A mower's blade motor moves up and down through a hole in the floor of its sealed body. This piece closes the gap round it against water and grass (IP45). Radii are from the motor's axis, depths from the floor's underside.

- Top: lies against the floor round a hole of 35.5 mm radius. A clamp ring leaves 1.2 mm of height and grips from 47 to 51 mm radius; inside 47 mm it is open.
- Bottom: gripped in a gap of 1.2 mm under the motor's carrier, between radii of 26 and 32.5 mm. The gap's upper face moves from 16.5 to 46.5 mm deep.
- The carrier, 32.5 mm in radius at its foot and up to 33.3 mm above it, passes through the middle.
- Only the unit's weight, about 10 N, pulls it down, so resistance must be small.
- Outdoor life with sun, wet clippings and frost. One a mower, 30,000 a year.

Thirty millimetres of travel in a short space calls for folds, and weather calls for EPDM. It is pressed round a mandrel and stripped off. The smallest opening, 27 mm in radius, must stretch over folds of 44 mm, about 63%, which this rubber allows.

Four folds run between inside radii of 35.5 and 44 mm. That leaves at least 2 mm round the carrier and 1 mm to the clamp ring. The wall along the folds measures 74 mm, more than the greatest depth, so it unfolds and is not stretched. It is only 0.8 mm thick, so that 10 N should open it, which is to be tested. I mould the folds 30 mm long, at mid-travel, so it bends equally both ways.

The lower flange is 1.5 mm thick in a gap of 1.2. The upper one is 1.2 mm with a bead 0.3 mm high at 49 mm radius, which the clamp ring presses against the floor. Both are squeezed by a fifth, which makes the seal.

CAD program (build123d, mm):

```python
"""Bellows. z runs up from the lawn, and the floor's underside is at z = 100. Thin, so that the unit's weight can unfold it. Its lower flange and upper bead are drawn free: the blade guard, screwed on under the carrier, and the clamp ring squeeze them by a fifth."""

import math
from build123d import *

GASKET, GASKET_SET = 1.5, 1.2  # flat rubber, free and squeezed
FLOOR_Z = 100
CUT = 40
GUARD_Z = 27.3
GUARD_BOSS_D = 52
BELLOWS_R0 = 35.5
BELLOWS_R1 = 44
BELLOWS_FLANGE_R = 51
BELLOWS_FOLDS = 4


def outline(corners, z=0.0, inset=0.0):
    """A closed outline with rounded corners at height z, set in by inset."""
    points = [Vector(x, y, z) for x, y, _ in corners]
    hand = math.copysign(1, sum(a.cross(b).Z for a, b in zip(points, points[1:] + points[:1])))
    ends, edges = [], []
    for k, point in enumerate(points):
        before, after = (point - points[k - 1]).normalized(), (points[(k + 1) % len(points)] - point).normalized()
        bend = math.atan2(before.cross(after).Z, before.dot(after))
        point += Vector(0, 0, hand).cross(before + after) * (inset / (1 + before.dot(after)))
        radius = corners[k][2] and max(corners[k][2] - inset * math.copysign(1, bend * hand), 0.6)
        reach = radius * math.tan(abs(bend) / 2)
        ends.append((point - before * reach, before, point + after * reach, radius))
    for k, (start, way, end, radius) in enumerate(ends):
        edges.append(Edge.make_line(ends[k - 1][2], start))
        if radius:
            edges.append(Edge.make_tangent_arc(start, way, end))
    return Wire(edges)


def turned(profile):
    """A profile (r, z) or (r, z, corner radius) revolved about z."""
    return Solid.revolve(Plane.XZ * Face(outline([(*p, 0)[:3] for p in profile])), 360, Axis.Z)


def bellows_folds(out=0.0):
    """(r, z) of the inside, from the lower flange up to the upper one."""
    low, high = CUT + GUARD_Z + GASKET, FLOOR_Z - GASKET_SET
    return [((BELLOWS_R0, BELLOWS_R1)[k % 2] + out, low + (high - low) * k / (2 * BELLOWS_FOLDS)) for k in range(2 * BELLOWS_FOLDS + 1)]


inside, outside = bellows_folds(), bellows_folds(2)
low, high, mouth = inside[0][1], inside[-1][1], GUARD_BOSS_D / 2 + 1
with BuildPart() as bellows:
    top, bead = high + GASKET_SET, BELLOWS_FLANGE_R - 2
    flange = [(BELLOWS_FLANGE_R, high), (BELLOWS_FLANGE_R, top), (bead + 1, top), (bead + 0.6, high + GASKET), (bead - 0.6, high + GASKET), (bead - 1, top), (BELLOWS_R0, top)]
    add(turned([(mouth, low - GASKET), (BELLOWS_R0 + 2, low - GASKET), *outside, *flange, *inside[::-1], (mouth, low)]))

result = bellows.part
```
